In a coolant-driven gripper, a 5.96 mm hardened rod passes down through the cylinder floor and slides 6.9 mm each way; this part guides it, keeps the dirt below out of the cylinder and carries the closing spring. Taking the top of the floor as datum, the floor has an 8.00 mm bore, 3.5 mm deep, in the middle of an 18 mm wide room, and the spring (15.5 mm outside, 11.7 mm inside) needs its lower end at +0.8 mm, where it pushes down with 79 to 128 N. The piston's hub comes down to +12.8 mm, the rod enters from below at assembly, grease and some water are present, and we need 300 a year.

The rod wants a long, narrow bearing, and the space inside the spring is free for it. I turn the part from phosphor bronze, which runs well against hardened steel and stands water.

An 8.02 mm spigot, 3.4 mm long, presses into the floor without reaching through it. A 16.4 mm flange, 0.8 mm thick, carries the spring's load straight to the floor. The boss above is 11 mm across, 0.35 mm clear of the coils on each side, and ends at 12 mm, 0.8 mm below the piston's hub.

The 6 mm bore guides the rod over about 12 mm, two diameters, with 0.04 mm of play. The press closes the bore by about 0.01 mm inside the spigot, so 0.03 mm is left there, and the rod still slides. Near the top, a groove 8.4 mm across and 2 mm wide takes a 6 x 1.5 O-ring, squeezed by about 19%, and leaves 1.3 mm of wall. The bore is chamfered at the bottom, where the rod enters.

The model, in OpenSCAD:

```openscad
// Spring seat. Centres the closing spring, guides the rod, and carries the ring that keeps the dirt below out of the cylinder.

$fn = 96;
eps = 0.01;

edge = 0.4;  // broken outside edges
lead = 0.3;  // lead-in of bores and spigots
rod_bore = 6;
ring_groove_w = 2;

seat_d = 16.4;
seat_t = 0.8;
seat_boss_d = 11;
seat_h = 12;

seat_fit_d = 8;
seat_press = 0.02;
seat_spigot_h = 3.4;

rod_gland_d = 8.4;
rod_gland_z = 10;

// A hole up from the origin, open at both ends.
module sink(d, depth) {
    translate([0, 0, -eps])
        cylinder(d = d, h = depth + 2 * eps);
}

// The chamfer at a hole's mouth.
module lead_in(d, size = lead) {
    translate([0, 0, -eps])
        cylinder(r1 = d / 2 + size + eps, r2 = d / 2, h = size + eps);
}

// A round piece from (diameter, z) pairs, closed along the axis.
module turned(profile) {
    rotate_extrude()
        polygon([
            [0, profile[0][1]],
            for (p = profile) [p[0] / 2, p[1]],
            [0, profile[len(profile) - 1][1]]
        ]);
}

spigot = seat_fit_d + seat_press;

spring_seat_profile = [
    [spigot - lead, -seat_spigot_h],
    [spigot, lead - seat_spigot_h],
    [spigot, 0],
    [seat_d, 0],
    [seat_d, seat_t],
    [seat_boss_d, seat_t],
    [seat_boss_d, seat_h - edge],
    [seat_boss_d - 2 * edge, seat_h]
];

difference() {
    turned(spring_seat_profile);

    translate([0, 0, -seat_spigot_h]) {
        sink(rod_bore, seat_spigot_h + seat_h);
        lead_in(rod_bore);
    }

    translate([0, 0, rod_gland_z])
        cylinder(d = rod_gland_d, h = ring_groove_w, center = true);
}
```
